The lifting drive of a gantry robot must be moved toward its gear rack to set the backlash, and then stay there. This plate holds the reducer on the carriage. Twelve a year.

Datum: the reducer's axis; x toward the rack, y along it; mm.

- Reducer on one face: spigot 200 diameter, 15 high; twelve M8 screws on a 233 circle, first at 15 degrees, put in from the carriage side.
- Carriage on the other face: flat and ground, with a window of 180 diameter. Four M12 screws, 270 x 170.
- Adjustment: at least 3 each way in x, by an M10 screw that pulls on the plate's rack-side edge, at y = 0 and 10 off the carriage.
- Once set, two 12 dowels fix it. The carriage is drilled for them through this plate.
- Tooth force at x = 42.4: up to 27.7 kN along y, with 10.7 kN away from the rack.

The reducer's screws lie on a 233 mm circle, but the carriage's window is only 180 mm wide. Their heads would stand between plate and carriage, so they sink 9 mm into the face. A thickness of 20 mm leaves 11 mm under them and holds the whole 15 mm spigot.

The M12 screws run in slots of 20 x 13.5 mm, which give 4 mm each way. The draw screw has a thread 24 mm deep in the edge.

The plate measures 320 x 260 mm, and the dowels sit beside the reducer, at (-140, -40) and (140, 40). If friction held nothing, the worse one would bear 18.9 kN, with the force's offset counted in: 167 MPa in shear.

The plate is S355, sawn and milled from both sides. Four 8.5 mm holes hold it on the table meanwhile.

The part in build123d (millimetres):

```python
"""Lift drive plate."""

import math
from build123d import *

DOWEL_GRIP = 0.02  # a hole that keeps a dowel is reamed so much under size
DRIVE_T = 20
SLOT = (20, 13.5)
LIFT = dict(name="Lift", module=4, rack=39, rack_hole=22, rack_seat=26, rack_screw=(10, 55), pad=30, pin=(12, 60), pin_pitch=500,
            plate=(320, 260), bolts=(270, 170), dowels=[(-140, -40), (140, 40)], window=180, floor=DRIVE_T, case=190, spigot=200, spigot_h=15,
            pcd=233, screws=12, screw=(8, 25), journal=140, felt=180, felt_window=100,
            motor=180, motor_l=420, motor_spigot=114.3, motor_pcd=200, motor_shaft=(35, 79), motor_screw=(12, 35))
LIFT_SINKS = (14, 9)
LIFT_CLAMPING = (200, 224)  # holes that hold the lift's drive plate on the mill
ON = (Align.CENTER, Align.CENTER, Align.MIN)


def row(count, pitch, middle=0):
    return [middle + (k - (count - 1) / 2) * pitch for k in range(count)]


def corners(a, b, x=0, y=0):
    return [(u, v) for u in row(2, a, x) for v in row(2, b, y)]


def ring(d, count, start=0):
    return [(d / 2 * math.cos(a), d / 2 * math.sin(a)) for a in (math.radians(start + 360 * k / count) for k in range(count))]


def case_bolts(size):
    return ring(size["pcd"], size["screws"], 180 / size["screws"])


def holes(points, d):
    with Locations(*points):
        Hole(d / 2)


def rounds(d, low, high, points=((0, 0),), mode=Mode.ADD, place=Location()):
    with Locations(*[place * Pos(x, y, low) for x, y in points]):
        Cylinder(d / 2, high - low, align=ON, mode=mode)


def bores(d, low, high, points=((0, 0),), place=Location()):
    rounds(d, low, high, points, Mode.SUBTRACT, place)


def blocks(a, b, low, high, points=((0, 0),), mode=Mode.ADD, place=Location()):
    with Locations(*[place * Pos(x, y, low) for x, y in points]):
        Box(a, b, high - low, align=ON, mode=mode)


def drive_plate(size):
    with BuildPart() as p:
        blocks(*size["plate"], 0, DRIVE_T)
        if size["floor"] < DRIVE_T:
            bores(size["case"] + 2, size["floor"], DRIVE_T)
        holes([(0, 0)], size["spigot"])
        chamfer(p.edges().filter_by(GeomType.CIRCLE).group_by(SortBy.RADIUS)[0].sort_by(Axis.Z)[-1], 0.5)
        holes(case_bolts(size), size["screw"][0] + 1)
        holes(size["dowels"], 12 - DOWEL_GRIP)
        with BuildSketch():
            with Locations(*corners(*size["bolts"])):
                SlotOverall(*SLOT)
        extrude(amount=DRIVE_T, mode=Mode.SUBTRACT)
        bores(10, size["plate"][0] / 2 - 24, size["plate"][0] / 2, [(0, DRIVE_T / 2)], Location(Plane.YZ))
    return p.part


with BuildPart() as p:
    add(drive_plate(LIFT))
    bores(LIFT_SINKS[0], 0, LIFT_SINKS[1], case_bolts(LIFT))
    holes(corners(*LIFT_CLAMPING), 8.5)

result = p.part
```
